When the latch of a leaf blower's battery bay is lifted, something must push the 750 g pack at least 10 mm out, clear of contacts that drag with about 5 N. An 8 mm axle is there to carry it, lying across the bay with 38.8 mm free between its supports, 6.3 mm above the floor and 11.2 mm ahead of the latched pack's flat nose, which is 56 mm high. A low rib on the floor, 8 to 10 mm from the axle toward the pack, can stop it when the bay is empty. The push on the latched pack should stay below 50 N, so that a thumb can still free the latch. It works at every battery change, in damp air, in 60,000 machines a year.

A compression spring with 10 mm of stroke and more would need length ahead of the pack, and there are only 11 mm to the axle. A torsion spring swings through the stroke instead. I bend it from one piece of 1.8 mm zinc-coated spring steel wire. Bare wire would rust in the damp air and might snap at a pit; plating the bent spring instead could make it brittle. Only the two cut ends stay bare, at the tips of the tails, where the wire hardly bends.

Two coils of 4.2 turns, 8.6 mm inside, sit on the axle and, with the loop between them, nearly fill its free length. Between them a loop 20 mm wide rises on 30 mm legs and pushes the nose evenly, so the pack doesn't skew. Two 13 mm tails lie along the floor and take the reaction.

Latched, the coils are wound by 42°. The loop then pushes with 2 x 206,000 x 1.8⁴ / (64 x 10.4 x 4.2) x 0.73 rad / 28.6 mm = about 39 N, under the limit. After 10 mm some 23 N remain, well above the drag, and the push ends about 16 mm out.

The model, in CadQuery:

```python
"""Ejector spring. A double torsion spring: the tails lie on the bay's floor and the loop leans on the battery's nose, or, with the bay empty, on a rib.

Drawn about the middle of the axle, Y up from the floor, the pack toward -X. This is the latched shape, wound by 42 degrees:
the legs lean 10 degrees toward the pack. Bend the free spring with its legs leaning 52 degrees, or it won't push.
Use wire that is already zinc-coated; don't plate the bent spring.
"""

from math import cos, radians, sin
import cadquery as cq

WIRE, COIL_R, COIL_PITCH, COIL_TURNS, LEG, LEG_LEAN, LOOP_W, LOOP_R, TAIL = 1.8, 5.2, 1.9, 4, 30, 10, 20, 3.5, 13
COIL_L = COIL_PITCH * (COIL_TURNS + (90 - LEG_LEAN) / 360)

lean, z = radians(LEG_LEAN), LOOP_W / 2
root = cq.Vector(-cos(lean), -sin(lean), 0) * COIL_R
along = cq.Vector(-sin(lean), cos(lean), 0)

loop = (
    cq.Workplane(cq.Plane(origin=root, xDir=along, normal=(cos(lean), sin(lean), 0)))
    .moveTo(0, z)
    .lineTo(LEG - LOOP_R, z)
    .tangentArcPoint((LEG, z - LOOP_R), relative=False)
    .lineTo(LEG, LOOP_R - z)
    .tangentArcPoint((LEG - LOOP_R, -z), relative=False)
    .lineTo(0, -z)
)
spring = (
    cq.Workplane(cq.Plane(origin=root + cq.Vector(0, 0, z), xDir=(0, 0, 1), normal=along))
    .circle(WIRE / 2)
    .sweep(loop)
)
for side in (-1, 1):
    coil = (
        cq.Workplane("XY", origin=(0, 0, side * (z + COIL_L / 2)))
        .circle(COIL_R + WIRE / 2 + 0.02)
        .circle(COIL_R - WIRE / 2 - 0.02)
        .extrude((COIL_L + WIRE + 0.04) / 2, both=True)
    )
    tail = (
        cq.Workplane("YZ", origin=(0, -COIL_R, side * (z + COIL_L)))
        .circle(WIRE / 2)
        .extrude(TAIL)
    )
    spring = spring.union(coil).union(tail)

result = spring
```
